Front wheel for the belt track of a half-kilogram wall-climbing robot, where every gram counts.

Zero is the face of the boss that it runs against. It turns on a shoulder screw: 4 mm shoulder, 10 mm long, head 7 mm across and 3 mm high. The axle is 24.5 mm above the ground. A flat silicone belt, 8 mm wide and 2 mm thick, runs with its middle 6.2 mm from zero and comes from a driven wheel 45 mm in diameter at the belt's seat. The belt is stretched on and must not wander off when the robot turns.

A cover's inner face is 14 mm from zero. Belt pull peaks at 16 N, at 50 rpm. Dust is likely. We make 40 wheels a year.

At 50 rpm, with 16 N in each run of the belt, a plain nylon bore on the ground shoulder is enough, and ball bearings would add grams. I print the wheel in PA12.

The belt's seat is 45 mm across, like the driven wheel's, so the belt runs level and its outside just reaches the ground. The seat is 9 mm wide, between flanges 1 mm high that stop the belt wandering. The belt is 2 mm thick, so the flanges stay 1 mm off the ground.

The wheel is 12 mm wide. It is cored from the inner side to a 3 mm web, leaving a 3 mm rim and a 14 mm hub. The bore is 4.3 mm. A 7.6 mm recess, 2.4 mm deep, takes most of the screw's head, so a 12 mm wheel fits the 10 mm shoulder. That leaves 9.6 mm of hub on the 10 mm shoulder, so the wheel has 0.4 mm of end play and can't be clamped.

The model, in CadQuery:

```python
"""Climber idler."""

import cadquery as cq

CL_WHEEL_D = 45
CL_WHEEL_W = 12
CL_BELT_W = 8
CL_PIN_L = 10

land = (CL_WHEEL_W - CL_BELT_W - 1) / 2

belt_groove = (
    cq.Workplane("XY", origin=(0, 0, land))
    .circle(CL_WHEEL_D / 2 + 2)
    .circle(CL_WHEEL_D / 2)
    .extrude(CL_BELT_W + 1)
)

# cored from inside
core = (
    cq.Workplane("XY")
    .circle(CL_WHEEL_D / 2 - 3)
    .circle(7)
    .extrude(CL_WHEEL_W - 3)
)

wheel = (
    cq.Workplane("XY")
    .circle((CL_WHEEL_D + 2) / 2)
    .extrude(CL_WHEEL_W)
    .edges("%CIRCLE")
    .chamfer(0.3)
    .cut(belt_groove)
    .cut(core)
    .faces(">Z")
    .workplane(origin=(0, 0, CL_WHEEL_W))
    .cboreHole(4.3, 7.6, CL_WHEEL_W - CL_PIN_L + 0.4)
)

result = wheel
```
